- Job: carries the front ball caster of a small indoor robot car, and gives line sensors a place close to the floor.
- Datum: middle of the car, distances ahead of the axle.
- It hangs from the main plate on four M3 standoffs at 16 mm either side, 106 ahead, and 38 mm either side, 79.5 ahead.
- The caster fixes below with two 3 mm push rivets, 9 mm either side, 108 ahead. Their grip is 5.5 to 6.5 mm, of which the caster's flange takes 3.
- The main plate above has a round nose of 57 mm radius, centred 58 ahead, and is 91 mm wide. This piece shouldn't stick out past it.
- The motors end 55 mm ahead of the axle; stay clear of them.
- Sensor plugs and leads must pass through from below.
- Worst load: 23 N up from the ball.
- 5,000 a year, cheap.

The rivets' grip leaves 2.5 to 3.5 mm for this piece, so 3 mm acrylic fits, if the sheet is picked within 0.5 mm of that thickness. Laser cutting needs no tool.

The outline follows the main plate's nose and stops 71.5 mm ahead of the axle, well short of the motors. That gives a plate of 91 x 43.5 mm. Two arc slots, 4 mm wide, let sensors be set along the curve. A 23 x 10 mm window behind the caster passes their plugs and leads.

The caster sits only 2 mm ahead of the front standoffs, so the plate works as a short beam across their 32 mm spacing. With 23 N in the middle the moment is 23 x 32 / 4 = 184 N mm. Between window and nose 17.3 mm of plate is left, which sees 6 x 184 / (17.3 x 9) = 7 MPa. Acrylic takes that easily.

Rivet holes are 3.2 mm and standoff holes 3.3 mm. Two further 3.3 mm holes lie near the rear edge.

CAD program (FreeCAD, mm):

```python
"""Lower deck. The axle lies along x at y = 0, ahead is -y, and the underside is at z = 0."""

import math
import FreeCAD as App
import Part
from FreeCAD import Vector

SIDES = (1, -1)
PLATE = 3  # cast sheet, which may be 0.7 off
NOSE_R = 57
NOSE_CENTRE = -58
DECK_HALF = 45.5
LOWER_REAR = -71.5
CORNER_R = 3.5
ARC_R, ARC_W, ARC_ANGLES = 48.5, 4, (30, 52)
M3_HOLE = 3.3
STANDOFF_AT = [(s * x, y) for x, y in ((16, -106), (38, -79.5)) for s in SIDES]
NOSE_WINDOW_Y, NOSE_WINDOW = -92.7, (23, 10)
LOWER_HOLES = [(8, -78), (-8, -78)]
CASTER_Y = -108
RIVET_X = 9
RIVET_AT = [(s * RIVET_X, CASTER_Y) for s in SIDES]
RIVET_HOLE = 3.2


def round_corners(solid, radius):
    """Fillet all the upright edges of a plain prism."""
    return solid.makeFillet(radius, [e for e in solid.Edges if e.BoundBox.ZLength > PLATE / 2])


def holes(diameter, places):
    """Cutters for round holes through the plate."""
    return [Part.makeCylinder(diameter / 2, PLATE, Vector(x, y, 0)) for x, y in places]


def arc_slot(side):
    """Cutter for a round-ended slot along an arc about the nose centre."""
    def at(radius, angle):
        a = math.radians(side * angle - 90)
        return Vector(radius * math.cos(a), NOSE_CENTRE + radius * math.sin(a), 0)

    def end(angle, outward):
        a = math.radians(angle)
        return at(ARC_R, angle) + Vector(side * math.cos(a), math.sin(a), 0) * (outward * ARC_W / 2)

    start, stop = ARC_ANGLES
    middle = (start + stop) / 2
    inner, outer = ARC_R - ARC_W / 2, ARC_R + ARC_W / 2
    arcs = [
        Part.Arc(at(outer, start), at(outer, middle), at(outer, stop)),
        Part.Arc(at(outer, stop), end(stop, 1), at(inner, stop)),
        Part.Arc(at(inner, stop), at(inner, middle), at(inner, start)),
        Part.Arc(at(inner, start), end(start, -1), at(outer, start)),
    ]
    return Part.Face(Part.Wire([a.toShape() for a in arcs])).extrude(Vector(0, 0, PLATE))


def nose(rear):
    """The round nose that both decks share, with its two sensor slots and the standoff holes."""
    shoulder = NOSE_CENTRE - math.sqrt(NOSE_R ** 2 - DECK_HALF ** 2)
    right, left = Vector(DECK_HALF, shoulder, 0), Vector(-DECK_HALF, shoulder, 0)
    sides = Part.makePolygon([right, Vector(DECK_HALF, rear, 0), Vector(-DECK_HALF, rear, 0), left])
    front = Part.Arc(left, Vector(0, NOSE_CENTRE - NOSE_R, 0), right).toShape()
    outline = Part.Face(Part.Wire(sides.Edges + [front])).extrude(Vector(0, 0, PLATE))
    outline = round_corners(outline, CORNER_R)
    return outline.cut([arc_slot(s) for s in SIDES] + holes(M3_HOLE, STANDOFF_AT))


# passes the plugs and leads of line sensors under the nose
width, depth = NOSE_WINDOW
window = Part.makeBox(width, depth, PLATE, Vector(-width / 2, NOSE_WINDOW_Y - depth / 2, 0))
window = round_corners(window, 0.5)

deck = nose(LOWER_REAR).cut([window] + holes(RIVET_HOLE, RIVET_AT) + holes(M3_HOLE, LOWER_HOLES))

result = deck
Part.show(result)
```
